A miter gauge guides boards across a boring machine's table. This bar runs in the table's slot and carries the gauge's swivelling head.

Distances are from the head's pivot, toward the board (+) or away from it (−).

- Slot: dovetail, 25.4 mm at the mouth, 9.5 mm deep, flanks at 60° to the table, 400 mm long.
- Pivot: a 6 mm pin, 20 mm long, of which 11 mm stands up into the head.
- Head: quadrant of 87 mm radius. Its fence is at +11.5 mm. An arc slot at −63 mm takes a handle with an M8 × 24 stud, which clamps 12 mm of head and 4 mm of washers.
- The bar must lock anywhere along the slot. Beyond the fence nothing may stand more than 0.2 mm above the table.
- Load: hand force; a separate clamp holds the board against the drills.
- 300 a year; dust gets into the slot.

Everything beyond the fence lies under the board, so the lock has to work inside the slot. An M8 set screw, 8 mm long, sits within the bar's 9.5 mm depth at +105 mm. Turned down against the slot's floor, it lifts the bar by up to 0.17 mm, until both flanks wedge.

The bar is milled from C45 flat bar, since it carries threads and a pressed pin in 9.5 mm of depth. Its mouth width of 25.2 mm leaves 0.2 mm in the slot. Over a length of 215 mm that play lets the gauge turn by at most 0.05°. One end is flush with the quadrant at −87 mm; the other reaches +128 mm, past the lock screw.

The pin's hole is reamed 0.02 mm under size to hold it. The handle's thread goes right through at −63 mm. The stud enters 8 mm, so it tightens on the head before it can touch the slot's floor. The bar is blackened.

The part in OpenSCAD (millimetres):

```openscad
// Gauge bar.

$fn = 96;

SPIGOT_PLAY = 0.2;
PIN_TIGHT = 0.02;
FLANK = tan(30);
MITER_W = 25.4;
MITER_DEPTH = 9.5;
GAUGE_R = 87;
GAUGE_SLOT_R = 63;
BAR_L = 215;
BAR_TAP_Y = 105;
GAUGE_PIN_D = 6;
eps = 0.01;

module dovetail(mouth, depth) {
    top = mouth / 2;
    bottom = top + depth * FLANK;
    polygon([[top, 0], [bottom, -depth], [-bottom, -depth], [-top, 0]]);
}

// Holes down from z = 0, open at both ends.
module drill(places, d, depth) {
    for (at = places)
        translate([at[0], at[1], at[2] - depth - eps])
            cylinder(d = d, h = depth + 2 * eps);
}

gauge_bar_taps = [[0, -GAUGE_SLOT_R, 0], [0, BAR_TAP_Y, 0]];

module bar() {
    difference() {
        translate([0, BAR_L - GAUGE_R, 0])
            rotate([90, 0, 0])
                linear_extrude(BAR_L)
                    dovetail(MITER_W - SPIGOT_PLAY, MITER_DEPTH);
        drill([[0, 0, 0]], GAUGE_PIN_D - PIN_TIGHT, MITER_DEPTH);
        drill(gauge_bar_taps, 8, MITER_DEPTH);
    }
}

bar();
```
